On a robot's elbow housing, a small servo motor drives the last wrist axis through a spur pair, and this is the gear on the motor. From the shoulder of its shaft the motor offers a 16 mm diameter, 30 mm long, with a 5 mm key and an M5 thread in the end for a 24 mm washer. The mating wheel has 54 teeth of module 1.5; its axis is 66 mm from the motor's, and its teeth lie 18 to 30 mm from the shoulder. Gear and motor are fitted together through a 58 mm bore. The pair runs in grease, both ways, with 9 N m peak and up to 4,500 rpm. Make 1,500 a year.

Twice the centre distance over the module is 88 teeth, so 34 are left for the pinion. Its tip circle is then 54 mm, which passes the 58 mm bore with 2 mm to spare all round.

The load is light: 9,000 / 25.5 = 353 N at the teeth. Constant reversing at high speed is a matter of wear, so I use 16MnCr5, turned, hobbed and case hardened. The flanks stay unground. Each tooth is cut 0.09 mm thinner instead: 0.06 mm to allow for growth and run-out after the quench, and 0.03 mm for backlash.

The teeth are 14 mm wide, 1 mm past the wheel at each end, so small axial errors cost no contact. A 28 mm hub brings them out to the wheel and leaves 3.7 mm of steel over the keyway. The whole gear is 31 mm long, 1 mm more than the shaft, so the end washer clamps the gear and not the shaft.

The model, in build123d:

```python
"""Twist pinion."""

import math
from typing import NamedTuple
from build123d import *

EDGE = 0.5
KEY = {12: (4, 1.8), 15: (5, 2.3), 16: (5, 2.3), 24: (8, 3.3)}  # DIN 6885 by shaft: width, depth in the hub
BACKLASH = 0.02  # modules off the teeth of each gear and spline
QUENCH_GROWTH, RUN_OUT = 0.001, 0.06  # of the pitch radius; ovality and pilot play of each gear
SOCKET_PLAY = {True: 0.12, False: 0.03}  # on the tooth spaces of a spline socket, in a quenched piece and in a soft one
FROM_BELOW = (Align.CENTER, Align.CENTER, Align.MIN)


def up(z):
    return Pos(0, 0, z)


def polar(r, angle):
    return r * math.cos(math.radians(angle)), r * math.sin(math.radians(angle))


def ring(d, count, start=0):
    return tuple(polar(d / 2, start + 360 * k / count) for k in range(count))


def oblong(x0, x1, y0, y1, r):
    return (x0, y0, r), (x1, y0, r), (x1, y1, r), (x0, y1, r)


CENTRE = ((0, 0),)


class Turned(NamedTuple):
    """Outside and inside as corners (diameter, z) with z rising; grooves and inner recesses as (diameter, from, to)."""
    outside: tuple
    inside: tuple = ()
    grooves: tuple = ()
    recesses: tuple = ()


def stepped(z, *steps, bore=False, edge=EDGE):
    """The corners of a stepped shaft or bore from z on; a step is (diameter, its end). Standing edges are chamfered."""
    way, corners = -1 if bore else 1, []
    for k, (d, end) in enumerate(steps):
        before = min(edge, way * (d - steps[k - 1][0]) / 4) if k else edge
        after = min(edge, way * (d - steps[k + 1][0]) / 4) if k + 1 < len(steps) else edge
        corners += [(d - way * 2 * before, z), (d, z + before)] if before > 0 else [(d, z)]
        corners += [(d, end - after), (d - way * 2 * after, end)] if after > 0 else [(d, end)]
        z = end
    return tuple(corners)


def bored(z, *steps, edge=EDGE):
    return stepped(z, *steps, bore=True, edge=edge)


class Teeth(NamedTuple):
    """Involute teeth of 20 degrees between two heights, one of them on +x."""
    module: float
    count: int
    z0: float
    z1: float
    quenched: bool = True

    @property
    def thinning(self):
        """What comes off each tooth: its backlash, and the allowance for a quench after the last cut."""
        radial_error = (QUENCH_GROWTH * self.module * self.count / 2 + RUN_OUT) * self.quenched
        return round(BACKLASH * self.module + 2 * math.tan(math.radians(20)) * radial_error, 2)

    @property
    def tip(self):
        return self.module * (self.count + 2)

    @property
    def root(self):
        return self.module * (self.count - 2.5)


class Motor(NamedTuple):
    """An AC servo motor with its IEC 60072 flange face on z = 0 and its keyed shaft toward +z."""
    name: str
    flange: float
    plate: float
    pilot: float
    circle: float
    screw: int
    shaft: int
    shoulder: float
    reach: float
    end_screw: int
    frame: float
    brake: float
    length: float
    plug: float
    kg: float

    @property
    def spots(self):
        return ring(self.circle, 4, 45)

    @property
    def width(self):
        return round(0.92 * self.flange)

    @property
    def tie_bolt(self):
        return round(0.6 * self.screw)

    @property
    def tie_spots(self):
        """Four bright bolts, one beside each corner, draw the brake onto the frame."""
        x, y = self.width / 2 - self.tie_bolt, self.spots[0][0] - 1.2 * self.screw - self.tie_bolt
        return ring(2 * math.hypot(x, y), 4, math.degrees(math.atan2(y, x)))


WRIST_MOTOR = Motor("AC servo motor 200 V 0.9 kW, 3.2 N m at 2700 rpm, peak 9 N m and 4500 rpm", 100, 12, 95, 115, 6, 16, 8, 38, 5, 98, 152, 180, 70, 6)
PINIONS = {"roll": Teeth(1.5, 32, 67, 81), "bend": Teeth(1.5, 30, 44, 58), "twist": Teeth(1.5, 34, 17, 31)}
PINION_BLANKS = {axis: Turned(stepped(0, (28, t.z0), (t.tip, t.z1)), bored(0, (WRIST_MOTOR.shaft, t.z1))) for axis, t in PINIONS.items()}


def rounded_corners(corners):
    """For each corner (x, y, radius) of an outline, the start, middle and end of its arc; a sharp corner is one point."""
    out = []
    for k, (x, y, r) in enumerate(corners):
        p = Vector(x, y)
        a, b = ((Vector(*corners[i % len(corners)][:2]) - p).normalized() for i in (k - 1, k + 1))
        half = math.radians(a.get_angle(b)) / 2
        out.append((p + a * (r / math.tan(half)), p + (a + b).normalized() * (r / math.sin(half) - r), p + b * (r / math.tan(half))) if r else (p,))
    return out


def outline(corners):
    """The face within corners (x, y, radius), looking along +z."""
    if sum(a[0] * b[1] - b[0] * a[1] for a, b in zip(corners, (*corners[1:], corners[0]))) < 0:
        corners = corners[::-1]
    arcs, edges = rounded_corners(corners), []
    for arc, following in zip(arcs, arcs[1:] + arcs[:1]):
        if len(arc) == 3:
            edges.append(Edge.make_three_point_arc(*arc))
        if (following[0] - arc[-1]).length > 1e-6:
            edges.append(Edge.make_line(arc[-1], following[0]))
    return Face(Wire(edges))


def prism(corners, z0, z1, at=Location(), mode=Mode.ADD):
    extrude(at * up(z0) * outline(corners), z1 - z0, mode=mode)


def rod(d, z0, z1, at=Location(), spots=CENTRE, mode=Mode.ADD):
    with Locations(*[at * Pos(x, y, min(z0, z1)) for x, y in spots]):
        Cylinder(d / 2, abs(z1 - z0), align=FROM_BELOW, mode=mode)


def turn(shape):
    """Revolves a turned shape; a bore that is open at one end only begins or ends on the axis."""
    z0, z1 = shape.outside[0][1], shape.outside[-1][1]
    revolve(Plane.XZ * outline([(0, z0, 0), *[(d / 2, z, 0) for d, z in shape.outside], (0, z1, 0)]), Axis.Z)
    if shape.inside:
        corners = dict.fromkeys([(0, shape.inside[0][1]), *shape.inside, (0, shape.inside[-1][1])])
        revolve(Plane.XZ * outline([(d / 2, z, 0) for d, z in corners]), Axis.Z, mode=Mode.SUBTRACT)
    for d, a, b in shape.grooves:
        revolve(Plane.XZ * outline(oblong(d / 2, d, a, b, 0)), Axis.Z, mode=Mode.SUBTRACT)
    for d, a, b in shape.recesses:
        rod(d, a, b, mode=Mode.SUBTRACT)


def half_tooth(module, count, r, thinner):
    """Half the angle that an involute tooth takes at the radius r."""
    pitch, pressure = module * count / 2, math.radians(20)
    here = math.acos(min(1, pitch * math.cos(pressure) / r))
    return math.degrees((math.pi * module / 2 - thinner) / (2 * pitch) + math.tan(pressure) - pressure - math.tan(here) + here)


def flanks(teeth, socket=False):
    """The points of each flank in turn, round the gear; a socket is the splined bore that takes it."""
    m, n = teeth.module, teeth.count
    low, high, thinner = (teeth.root / 2, teeth.tip / 2 + 0.15, -SOCKET_PLAY[teeth.quenched]) if socket else (teeth.root / 2, teeth.tip / 2 + 0.05, teeth.thinning)
    start = max(low, m * n / 2 * math.cos(math.radians(20)))
    radii = [low] * (start > low + 0.2) + [start if start > low + 0.2 else low, (start + high) / 2, high]
    return [[polar(r, 360 * k / n + side * half_tooth(m, n, r, thinner)) for r in radii[::-side]] for k in range(n) for side in (-1, 1)]


def gear_face(teeth, socket=False):
    sides, edges = flanks(teeth, socket), []
    for k, (side, following) in enumerate(zip(sides, sides[1:] + sides[:1])):
        edges.append(Edge.make_three_point_arc(*(side[:3] if k % 2 else side[-3:])))
        if len(side) == 4:
            edges.append(Edge.make_line(*(side[2:] if k % 2 else side[:2])))
        edges.append(Edge.make_line(side[-1], following[0]))
    return Face(Wire(edges))


def hob(teeth):
    gaps = Face(Wire.make_circle(teeth.tip / 2 + 0.5), [gear_face(teeth).outer_wire()])
    extrude(up(teeth.z0) * gaps, teeth.z1 - teeth.z0, dir=(0, 0, 1), clean=False, mode=Mode.SUBTRACT)


def keyway(shaft, z0, z1):
    w, depth = KEY[shaft]
    prism(oblong(0, shaft / 2 + depth, -w / 2, w / 2, 0), z0, z1, mode=Mode.SUBTRACT)


def keyed_gear(blank, teeth, shaft, length):
    with BuildPart() as gear:
        turn(blank)
        hob(teeth)
        keyway(shaft, 0, length)
    return gear.part


axis = "twist"

result = keyed_gear(PINION_BLANKS[axis], PINIONS[axis], WRIST_MOTOR.shaft, PINIONS[axis].z1)
```
